Vapour leaves a fuel cap through a small valve that opens at 0.5 bar. This is its moving part. Take the seat's plane as datum, positive toward the tank.

The seat is a raised ring, 13 inside and 14 outside. A rubber disc, 15.4 across and 1.5 thick with a 3.7 bore, lies on it and is squeezed to 1.35; the part must back it fully and hold it in the middle. A guide bore of 4.3 runs through the cap to +5.8. There a coil spring, 9.2 across and 9 long, pushes a 1 mm washer toward the tank with 7.3 N. A DIN 6799 clip for a 3.2 groove holds the washer at +15.8. A slot across the guide bore, 7.2 by 2.6 at its narrow end, carries the vapour.

The part lifts 2 mm. A guard with a 17.6 bore surrounds its outer end, and the tail has room to +20. Diesel vapour within, road spray outside; 30,000 a year.

A round head on a long stem is a turned part. Free-cutting brass C360 stands vapour and spray, and comes off the bar in one chucking.

The head is 15.6 mm across and 1.8 mm thick. It covers the rubber disc's edge against spray and leaves 1 mm to the guard all round, where the vapour escapes.

The stem is 4 mm thick, with 0.3 mm of play in its guide, so it doesn't bind when dirty. The clip's groove starts 17.15 mm from the head's inner face, which is the +15.8 of the washer plus the squeezed rubber. It is 0.7 mm wide for a 0.6 mm clip. The spring's 7.3 N loads the 3.2 mm core with under 1 MPa.

The tail runs 1.5 mm past the groove and ends in a chamfer, which leads the rubber disc and the washer on.

The part in FreeCAD (millimetres):

```python
"""Relief poppet. The origin is the face that backs the rubber disc"""

import math

import FreeCAD as App
import Part
from FreeCAD import Vector

VALVE_BOSS_Z = 19.4
VALVE_SEAT_Z = 13.6
POPPET_D = 15.6
POPPET_T = 1.8
POPPET_STEM_D = 4
RELIEF_SEAL_T = 1.5
KEEPER_T = 1
CLIP_GROOVE_D = 3.2
CLIP_GROOVE_W = 0.7
POPPET_Z = VALVE_SEAT_Z - 0.9 * RELIEF_SEAL_T
RELIEF_SPRING = dict(wire=0.8, outer=9.2, active_coils=4, free_length=13.8, fitted_length=9)
KEEPER_Z = VALVE_BOSS_Z + RELIEF_SPRING["fitted_length"]
CLIP_Z = KEEPER_Z + KEEPER_T
POPPET_END_Z = CLIP_Z + 2.2

r, clip, end = POPPET_STEM_D / 2, CLIP_Z - POPPET_Z, POPPET_END_Z - POPPET_Z

disc = Part.makePolygon([
    Vector(0, 0, -POPPET_T),
    Vector(POPPET_D / 2 - 0.5, 0, -POPPET_T),
    Vector(POPPET_D / 2, 0, 0.5 - POPPET_T),
    Vector(POPPET_D / 2, 0, 0),
    Vector(r + 0.2, 0, 0),
])
mid = 0.2 - 0.2 * math.sqrt(0.5)
root = Part.Arc(Vector(r + 0.2, 0, 0), Vector(r + mid, 0, mid), Vector(r, 0, 0.2)).toShape()
stem = Part.makePolygon([
    Vector(r, 0, 0.2),
    Vector(r, 0, clip),
    Vector(CLIP_GROOVE_D / 2, 0, clip),
    Vector(CLIP_GROOVE_D / 2, 0, clip + CLIP_GROOVE_W),
    Vector(r, 0, clip + CLIP_GROOVE_W),
    Vector(r, 0, end - 0.3),
    Vector(r - 0.3, 0, end),
    Vector(0, 0, end),
    Vector(0, 0, -POPPET_T),
])

profile = Part.Face(Part.Wire(disc.Edges + [root] + stem.Edges))
result = profile.revolve(Vector(0, 0, 0), Vector(0, 0, 1), 360)
Part.show(result)
```
